The lower half of a prosthetic thumb swings by hand through 100 degrees, from beside the palm to facing the fingers, and must stay put. From a datum on the palm's flat, in mm out, toward the palm side and up, its hinge is at (5, 5, -3.4), along the flat, leaning 25 degrees to the palm side. The post there is 8 mm thick and 11.2 mm round, with an O-ring 0.75 mm proud of each end; its 4 mm pin suits 16 mm width. Parked, the part rests 5.6 mm off the flat. The thumb's tip, with a 5.5 mm slot and a heel 12.6 mm round, turns on a 4 mm pin at (18, 3, 21) along (1, 1, 0). Its 0.9 mm cord leaves the flat at (0, 8, 8) and pulls with 50 N; an elastic cord, 22 mm long between its 2.6 mm ferrules, opens it from (22.1, -2.5, 24.5) on the tip. Make 40 a year.

Staying put comes from the fork. Its slot is 8.5 mm wide, so each O-ring is squeezed from 0.75 to 0.25 mm proud, and drags on a cheek 3.75 mm thick. The cheeks' leading edges are chamfered by 0.7 mm to ride over the rings when the thumb is pushed on.

A flat on both cheeks lands on the palm at 100 degrees, so the palm takes the thrust of a grip. The inner face is cut off at 5.6 mm, to lie on the rest when parked.

The cord arrives from a different direction in each position. It passes one bell-mouthed eye, and a fan-shaped slit below lets it swing between the two clear of the slit's sides. In the eye it turns by some 55 to 70 degrees. A plain cone of 13 degrees a side would bend it over two sharp edges, at the cone's mouth and where the cone meets the slit, and they would fray it under 50 N. So the eye is a ring with a lip rounded to 1 mm, and the way above it follows the cord up to the tip, so that the cord bears on the ring alone.

On top, a tongue 5 mm thick carries the tip. The elastic cord runs down a bore to a seat that opens through a window at the back. One piece with such passages suits sintered PA12, printed on its side so that it bends along the layers.

CAD program (CadQuery, mm):

```python
"""Thumb base. Origin on the flat of the palm, x square to it and outward, z up. y points to the back of the hand, so the brief's second figure changes its sign here."""

import math
import cadquery as cq

PLAY = 0.25  # a side, between printed faces that slide
CHANNEL_D = 2.1
MOUTH_D = 3.3
SHORT_STRIP = dict(d=1.5, ferrule=2.6, fitted=22, free=17.5, newtons=(1.6, 2.9))
FERRULE_L = 3
STRIP_PLAY = 0.5
STRIP_SLOT = 1
STRIP_WINDOW = 5
CLEAT_NECK = 2.8
THUMB_BASE_RANGE = (0, 100)
THUMB_PINCH = 10  # the tip's curl when it meets the index
PIN_SCREW = dict(d=2.5, pitch=0.45, core=2.05, length=6, head_d=5.6, key=1.5, seat=3.3, tapped=6)  # ISO 10642; seat: where the cone bears; tapped: depth in the pin
MIDDLE = dict(lug_d=8.2, lug_w=11.4, tongue_d=7.4, tongue_w=5, stop=5)
SWING = dict(lug_d=9.5, lug_w=16, tongue_d=11.2, tongue_w=8)  # the thumb's base on the palm
LUG_EDGE = 0.7
PIN_D = 4
PIN_HEAD_D = 5.3
PIN_HEAD = 0.8
PIN_PLAY = 0.3
O_RING = dict(bore=5, cord=2, seat=1.25, lead=0.7)
THUMB_GAP = 5.6
THUMB_JOINT, THUMB_TWIST = (18, -3, 21), -45  # the tip's hinge is turned, so that it curls in toward the fingers
THUMB_BASE = [(-13, 3, 8.5, -4, 3), (-11, 0, 11, -7.5, 6), (-6, -4, 15, -10, 9), (0, -6, 19, -11, 10.5), (6, -6, 22.5, -11.5, 11), (11, -3, 24.5, -10.5, 9.5), (15, 3, 24, -8, 6.5)]
THUMB_HEEL_D = 12.6
THUMB_CLEAT = (-1, 6.8, 3.5)
THUMB_SLANT = (-7, -16)
THUMB_SCOOP, THUMB_SCOOP_D = (23, -9, 16.5), 12  # a hollow in the base's shoulder, under the tip's heel
SWING_TILT = 25
SWING_AT = (1, -6, 5)
THUMB_CORD_TIP, THUMB_CORD_IN, THUMB_EYE_D = (0, -3.5, 8.5), (0, -6.5, -9.5), 6.5  # from the tip's hinge
EYE_ROUND = 1  # of the lip on which the cord turns
FLAT_HOLE = (-11.5, 2.3)  # along and across the base's hinge: the cord passes over centre, and is as long on either stop


def through(xs, rows, x):
    """The row at x on curves that pass through the given rows and never overshoot them."""
    rates = [[(v - u) / (q - p) for u, v in zip(a, b)] for a, b, p, q in zip(rows, rows[1:], xs, xs[1:])]
    slopes = [rates[0], *([2 * p * q / (p + q) if p * q > 0 else 0 for p, q in zip(a, b)] for a, b in zip(rates, rates[1:])), rates[-1]]
    k = max(0, min(len(xs) - 2, sum(p <= x for p in xs) - 1))
    h = xs[k + 1] - xs[k]
    t = (x - xs[k]) / h
    return [(1 + 2 * t) * (1 - t) ** 2 * a + t * (1 - t) ** 2 * h * p + t * t * (3 - 2 * t) * b + t * t * (t - 1) * h * q
            for a, b, p, q in zip(rows[k], rows[k + 1], slopes[k], slopes[k + 1])]


def rim_point(row, turn):
    """The point of a row's outline at that angle from +x. Fullness 2 is an ellipse, 3 is nearly square."""
    z, x0, x1, y0, y1, n = row
    c, s = math.cos(math.radians(turn)), math.sin(math.radians(turn))
    r = (abs(c) ** n + abs(s) ** n) ** (-1 / n)
    return cq.Vector((x0 + x1) / 2 + (x1 - x0) / 2 * r * c, (y0 + y1) / 2 + (y1 - y0) / 2 * r * s, z)


def outline_of(row):
    """A row's outline as two splines that meet without a kink."""
    halves = []
    for start in (45, 225):
        ways = [(rim_point(row, turn + 0.5) - rim_point(row, turn - 0.5)) * 15 for turn in (start, start + 180)]
        halves.append(cq.Edge.makeSpline([rim_point(row, start + 15 * k) for k in range(13)], tangents=ways, parameters=list(range(13)), scale=False))
    return cq.Wire.assembleEdges(halves)


def skin(rows, count=12):
    """A smooth solid along z through the rows, lofted over so many even sections."""
    run = [0]
    for a, b in zip(rows, rows[1:]):
        run.append(run[-1] + math.hypot(b[0] - a[0], max(abs(v - u) for u, v in zip(a[1:], b[1:]))))
    return cq.Solid.makeLoft([outline_of(through(run, rows, run[-1] * k / (count - 1))) for k in range(count)])


def turned(point, angle):
    """A point (y, z) turned about a hinge; positive closes."""
    c, s = math.cos(math.radians(angle)), math.sin(math.radians(angle))
    return point[0] * c - point[1] * s, point[0] * s + point[1] * c


def up(slant):
    """A direction that slants forward from upright."""
    return cq.Vector(0, *turned((0, 1), slant))


def down(slant, skew):
    """A direction that slants backward and toward the thumb from straight down."""
    return cq.Vector(math.tan(math.radians(skew)), math.tan(math.radians(slant)), -1).normalized()


def rod(a, b, d, end_d=None):
    a, b = cq.Vector(a), cq.Vector(b)
    way = b - a
    if end_d:
        return cq.Solid.makeCone(d / 2, end_d / 2, way.Length, a, way)
    return cq.Solid.makeCylinder(d / 2, way.Length, a, way)


def barrel(at, d, x0, x1):
    """A round lug or hole along x at (y, z)."""
    return rod((x0, *at), (x1, *at), d)


def pin_hole(at, d, x0, x1):
    """A hole along x with a lead-in at x0, where its pin goes in."""
    way = math.copysign(1, x1 - x0)
    return [barrel(at, d, x0, x1), rod((x0 - way * 0.1, *at), (x0 + way * 0.4, *at), d + 0.8, d - 0.2)]


def countersink(at, sizes, x, way):
    """The seat of a screw's head, flush at x; way points out of the work."""
    rim, low = x + way * PIN_PLAY / 2, x - way * (sizes["head_d"] - sizes["d"]) / 2
    return [rod((rim, *at), (low, *at), sizes["head_d"] + PIN_PLAY, sizes["d"]), barrel(at, sizes["head_d"] + PIN_PLAY, rim, x + way * 9)]


def fork_holes(at, hinge, way=1):
    """The holes in both cheeks of a fork: the pin's head lies flush in one, and its screw in the other, on the side way."""
    face = way * hinge["lug_w"] / 2
    seat = way * PIN_HEAD - face
    return [barrel(at, PIN_HEAD_D + PIN_PLAY, -face - way * 9, seat), *pin_hole(at, PIN_D + PIN_PLAY, seat, face), *countersink(at, PIN_SCREW, face, way)]


def plate(outline, x0, x1):
    """A side outline (y, z) drawn out along x."""
    return cq.Workplane("YZ", origin=(x0, 0, 0)).polyline(outline).close().extrude(x1 - x0).val()


def link(a, b, d, width, edge=0):
    """A flat link with round ends at a and b (y, z)."""
    dy, dz = b[0] - a[0], b[1] - a[1]
    part = (
        cq.Workplane("YZ", origin=(-width / 2, (a[0] + b[0]) / 2, (a[1] + b[1]) / 2))
        .slot2D(math.hypot(dy, dz) + d, d, math.degrees(math.atan2(dz, dy)))
        .extrude(width)
    )
    if edge:
        part = part.faces("|X").edges().fillet(edge)
    return part.val()


def strip_seat(strip, end, toward, bore, opens=(0, 1, 0), neck=CLEAT_NECK, deep=7):
    """The pocket for a ferrule and the slotted neck that it bears on. The strip comes down the bore, and is hooked in through a window."""
    wide, hole = strip["ferrule"] + STRIP_PLAY, strip["d"] + STRIP_PLAY
    seat = (
        cq.Workplane("XY", origin=(deep / 2, 0, 0))
        .slot2D(deep + wide, wide)
        .extrude(-FERRULE_L - STRIP_PLAY)
        .union(cq.Workplane("XY").circle(hole / 2).extrude(neck))
        .union(cq.Workplane("XY").box(deep, STRIP_SLOT, neck, centered=(False, True, False)))
        .union(cq.Workplane("XY", origin=(deep / 2, 0, neck)).slot2D(deep + wide, wide).extrude(STRIP_WINDOW))
        .union(rod((0, 0, neck + 1), (0, 0, bore), wide - 0.1))
    )
    opens = cq.Vector(opens)
    return seat.val().moved(cq.Location(cq.Plane(end, opens - toward * opens.dot(toward), toward)))


def tilt(angle):
    """A turn about x."""
    return cq.Location(cq.Vector(0, 0, 0), cq.Vector(1, 0, 0), angle)


THUMB_HINGE = cq.Location(cq.Vector(*THUMB_JOINT), cq.Vector(0, 0, 1), THUMB_TWIST)
THUMB_SWING = cq.Location(cq.Plane((0, 0, 0), up(SWING_TILT) * -1, (1, 0, 0))) * cq.Location(cq.Vector(*SWING_AT))  # x along the base's hinge, z off the flat
CORD_HOLE = (*FLAT_HOLE, -SWING_AT[2])


def placed(place, point):
    return cq.Vector((place * cq.Location(cq.Vector(point))).toTuple()[0])


def strip_ends(strip, top, slant):
    """Lower and upper end of a strip."""
    return cq.Vector(top) + down(*slant) * strip["fitted"], cq.Vector(top)


def thumb_strip():
    return strip_ends(SHORT_STRIP, THUMB_CLEAT, THUMB_SLANT)


swung = THUMB_SWING * tilt(-THUMB_BASE_RANGE[1])  # how the palm lies to the base when that faces the fingers
half, round_post = SWING["tongue_w"] / 2 + PLAY, SWING["tongue_d"] / 2 + PLAY
post_way = [(round_post, 0), (round_post, -12), (-12, -12), *(turned((-round_post, -along), -THUMB_BASE_RANGE[1]) for along in (12, 0))]
eye, holes = placed(THUMB_HINGE, THUMB_CORD_IN), [placed(place, CORD_HOLE) for place in (THUMB_SWING, swung)]
above = placed(THUMB_HINGE * tilt(THUMB_PINCH), THUMB_CORD_TIP)
through_eye = ((eye - above).normalized() + ((holes[0] + holes[1]) * 0.5 - eye).normalized()).normalized()
low_end, high_end = (placed(THUMB_HINGE, end) for end in thumb_strip())

base = (
    cq.Workplane(obj=skin([(*r, 2.1) for r in THUMB_BASE], count=16))
    .cut(cq.Solid.makeBox(100, 100, 100, cq.Vector(THUMB_GAP - 100, -50, -50)))
    .cut(barrel((0, 0), THUMB_HEEL_D + 3, -9, 12).moved(THUMB_HINGE))
    .cut(cq.Workplane("XY", origin=THUMB_SCOOP).sphere(THUMB_SCOOP_D / 2))
    .union(link((0, 0), (0, -10), MIDDLE["tongue_d"], MIDDLE["tongue_w"]).moved(THUMB_HINGE))
    .union(cq.Workplane("XY", origin=eye.toTuple()).sphere(THUMB_EYE_D / 2))
    .cut(barrel((0, 0), PIN_D + PIN_PLAY, -4, 4).moved(THUMB_HINGE))
)

# the fork in the gap behind it; a flat on both cheeks lands on the palm and ends the swing
base = base.union(link((0, 0), (0, 4), SWING["lug_d"], SWING["lug_w"], LUG_EDGE).moved(THUMB_SWING))
base = base.cut(cq.Solid.makeBox(60, 60, 20, cq.Vector(-30, -30, -SWING_AT[2] - 20)).moved(swung))
for s in (barrel((0, 0), 2 * round_post, -half, half), plate(post_way, -half, half), *fork_holes((0, 0), SWING)):
    base = base.cut(s.moved(THUMB_SWING))

# the cheeks' leading edges are chamfered, so that they ride over the O-rings
lead = O_RING["lead"]
for side in (1, -1):
    corners = [(side * (half + deep), SWING["lug_d"] / 2 - lead + out) for deep, out in ((-0.2, -0.2), (lead + 0.2, lead + 0.2), (-0.2, lead + 0.2))]
    chamfered = cq.Workplane("XY").polyline(corners[::side]).close().revolve(180, (0, 0, 0), (-1, 0, 0))
    base = base.cut(chamfered.val().moved(THUMB_SWING))

# the cord's one guide is a round-lipped ring in a hollow that opens toward the tip; under it a slit lets the cord swing with the base
ring, rising = CHANNEL_D / 2 + EYE_ROUND, (above - eye).normalized()
fan = cq.Plane(eye, holes[1] - holes[0], (holes[1] - eye).cross(holes[0] - eye))
corners = [(p.x, p.y) for p in map(fan.toLocalCoords, (eye, holes[1], holes[0]))]
slit = (
    cq.Workplane(fan)
    .workplane(offset=-CHANNEL_D / 2 - 0.1)
    .polyline(corners)
    .close()
    .offset2D(CHANNEL_D / 2 + 0.2)
    .extrude(CHANNEL_D + 0.2)
)
base = (
    base.cut(cq.Workplane("XY", origin=eye.toTuple()).sphere(ring))
    .cut(rod(eye, eye + rising * 4, MOUTH_D, MOUTH_D + 1.2))
    .cut(slit)
)

# the ring comes after the cuts, so that its lip stays whole
base = base.union(cq.Solid.makeTorus(ring, EYE_ROUND, eye, through_eye))
base = base.cut(strip_seat(SHORT_STRIP, low_end, (high_end - low_end).normalized(), bore=SHORT_STRIP["fitted"]))

result = base
```
